Please draw the closure for the ends of a linear slide; the same piece should serve front and rear. That makes 600 a year.

Origin: the slide's centre line at its underside, which lies on a deck. The body has M4 threads at ±45, height 6. The lid, 120 mm wide with its top at 28 mm, has M3 threads at ±55.5, height 24. At the front, an M4 screw on the centre line, 7 mm below the underside, draws the belt's idler outward. Its head must bear on this piece with 120 N while the belt is being tightened; afterwards the idler is locked. The deck has a slot 17 mm wide there, which runs 2 mm past the slide's end. At the rear it has a notch of the same width, open at the deck's edge, which also lies 2 mm past the slide's end. The end shows, and is wiped with alcohol.

Everything here lies in one plane, so a flat laser-cut blank is enough. Stainless 304 needs no coat and stands the alcohol.

The plate is 120 x 28 mm, to match the slide's end. A tongue 15 mm wide reaches 12 mm down through the deck's slot and carries the adjusting screw. The 1.5 mm sheet fits within the 2 mm that the slot leaves past the slide.

The tongue is the loaded spot. The screw pulls 7 mm below the edge of the body that backs the plate, so the root sees 120 x 7 / (15 x 1.5² / 6) = 149 MPa, or 151 with its edges broken, below the yield of 304 at about 210. That load lasts only until the idler is locked.

Clearance holes of 4.5 and 3.4 mm match the threads. At the rear the tongue's hole stays empty. The two upper corners and the tongue's lower ones are rounded 2 mm. Edges as sharp as the laser leaves them could cut the hand that wipes the end, so the blank is deburred and its outline broken 0.25 mm all round, on both faces.

The part in CadQuery (millimetres):

```python
"""Y end plate. Its tongue reaches under the deck; the front one holds the idler's jack screw."""

import cadquery as cq

CLEARANCE = {3: 3.4, 4: 4.5, 5: 5.5, 6: 6.6}
SLIDER_W = 15
SLIDER_T = 12
JACK_H = -7
Y_W = 120
Y_H = 28
Y_PLATE_T = 1.5
EDGE_BREAK = 0.25  # on cut edges that a hand meets
Y_BODY_PORT, Y_COVER_PORT = (45, 6), (55.5, 24)

Y_BODY_PORTS, Y_COVER_PORTS = ([(-x, y), (x, y)] for x, y in (Y_BODY_PORT, Y_COVER_PORT))


plate = (
    cq.Workplane("XY")
    .moveTo(0, Y_H / 2)
    .rect(Y_W, Y_H)
    .extrude(Y_PLATE_T)
    .moveTo(0, -SLIDER_T / 2)
    .rect(SLIDER_W, SLIDER_T)
    .extrude(Y_PLATE_T)
    .edges("|Z and (>Y or <Y)")
    .fillet(2)
    .faces("|Z")
    .edges()
    .chamfer(EDGE_BREAK)  # the outline, on both faces
    .faces(">Z")
    .workplane(origin=(0, 0, 0))
    .pushPoints([*Y_BODY_PORTS, (0, JACK_H)])
    .hole(CLEARANCE[4])
    .pushPoints(Y_COVER_PORTS)
    .hole(CLEARANCE[3])
)

result = plate
```
